Cover the open end of a robot joint's housing against dust and paint spray, so that a fitter can still get at the circuit board inside. The housing's rim is 150 mm outside with a 5 mm wall. Six M3 threads, 7 mm deep, open at the rim on a 135 mm circle, evenly spaced. They sit in bosses 8 mm wide on the inside of the wall, flush with the rim. An O-ring of 1.5 mm cord and 146 mm mean diameter seals on the rim. Nothing inside stands above it. The cap carries no load beyond knocks on site, and it gets painted. There are 200 to make each year, and no money for a mould.

Without a mould, 200 a year point to powder printing in PA12. It is tough enough for knocks, and it makes a domed shell with bosses inside at no extra cost.

The dome is 13 mm high with a rounded edge, so paint runs off. Its side wall is 5 mm, matching the rim, because it has to hold the seal groove. The top is 2.5 mm. The groove is 2 mm wide and 1.15 deep, which squeezes the 1.5 mm cord by about a quarter.

The six screws sit inside the O-ring, so paint could creep in past their heads. Each therefore gets a flat seat 5 mm above the rim for a sealing washer, in a 6.4 mm well. Bosses of 8.6 mm carry the clamping force straight down to the rim. An M3 x 12 screw on a 1 mm washer then reaches 6 mm into the 7 mm thread. The bosses end 8.5 mm above the rim, inside the shell, which joins them to the top. At 9.5 mm they would stand up to 0.5 mm out of the rounded edge on the outer side of each well, as a lip that catches paint.

The part in FreeCAD (millimetres):

```python
"""Large cap."""

import math
import FreeCAD as App
import Part
from FreeCAD import Vector

CAP_WALL = 2.5
CLEAR = {3: 3.4}  # ISO 273 medium

barrel = 150
wall = 5
cap_h = 13
cap_angles = range(30, 360, 60)
cap_pcd = barrel - 2 * wall - 5


def circle_of(pcd, count, start=0):
    return [(pcd / 2 * math.cos(a), pcd / 2 * math.sin(a)) for a in (math.radians(start + 360 * k / count) for k in range(count))]


def boss(d, low, high, points):
    return [Part.makeCylinder(d / 2, high - low, Vector(u, v, low)) for u, v in points]


def revolve(wire):
    return Part.Face(wire).revolve(Vector(0, 0, 0), Vector(0, 0, 1), 360)


def turn(profile):
    """Revolves (radius, height) points about the Z axis."""
    points = [Vector(u, 0, v) for u, v in profile]
    return revolve(Part.makePolygon(points + points[:1]))


def cap_dome(r, height, corner):
    # The crown is a sphere that drops 3 mm from the axis to r
    crown = (r ** 2 + 3 ** 2) / 6
    crown_z = height - crown
    # The rounded edge touches both the crown and the side
    a = math.asin((r - corner) / (crown - corner))
    corner_z = crown_z + (crown - corner) * math.cos(a)
    mid = (a + math.pi / 2) / 2

    top = Vector(0, 0, height)
    crown_mid = Vector(crown * math.sin(a / 2), 0, crown_z + crown * math.cos(a / 2))
    crown_end = Vector(crown * math.sin(a), 0, crown_z + crown * math.cos(a))
    corner_mid = Vector(r - corner + corner * math.sin(mid), 0, corner_z + corner * math.cos(mid))
    side_top = Vector(r, 0, corner_z)
    side_foot = Vector(r, 0, 0)
    origin = Vector(0, 0, 0)

    return revolve(Part.Wire([
        Part.LineSegment(origin, side_foot).toShape(),
        Part.LineSegment(side_foot, side_top).toShape(),
        Part.Arc(side_top, corner_mid, crown_end).toShape(),
        Part.Arc(crown_end, crown_mid, top).toShape(),
        Part.LineSegment(top, origin).toShape(),
    ]))


o_ring_d = barrel - 4
CAP_SEAT = 5  # the screws lie inside the O-ring, so each has a sealing washer

r, screws = barrel / 2, circle_of(cap_pcd, len(cap_angles), cap_angles[0])
part = cap_dome(r, cap_h, 8)
part = part.cut(cap_dome(r - wall, cap_h - CAP_WALL, 5))
part = part.fuse(boss(8.6, 0, cap_h - 4.5, screws)).removeSplitter()  # they end inside the shell, under its rounded edge
part = part.cut(turn([(o_ring_d / 2 + u, v) for u, v in ((-1, 0), (1, 0), (1, 1.15), (-1, 1.15))]))
part = part.cut(boss(CLEAR[3], 0, cap_h, screws))
part = part.cut(boss(6.4, CAP_SEAT, cap_h, screws))

result = part.removeSplitter()
Part.show(result)
```
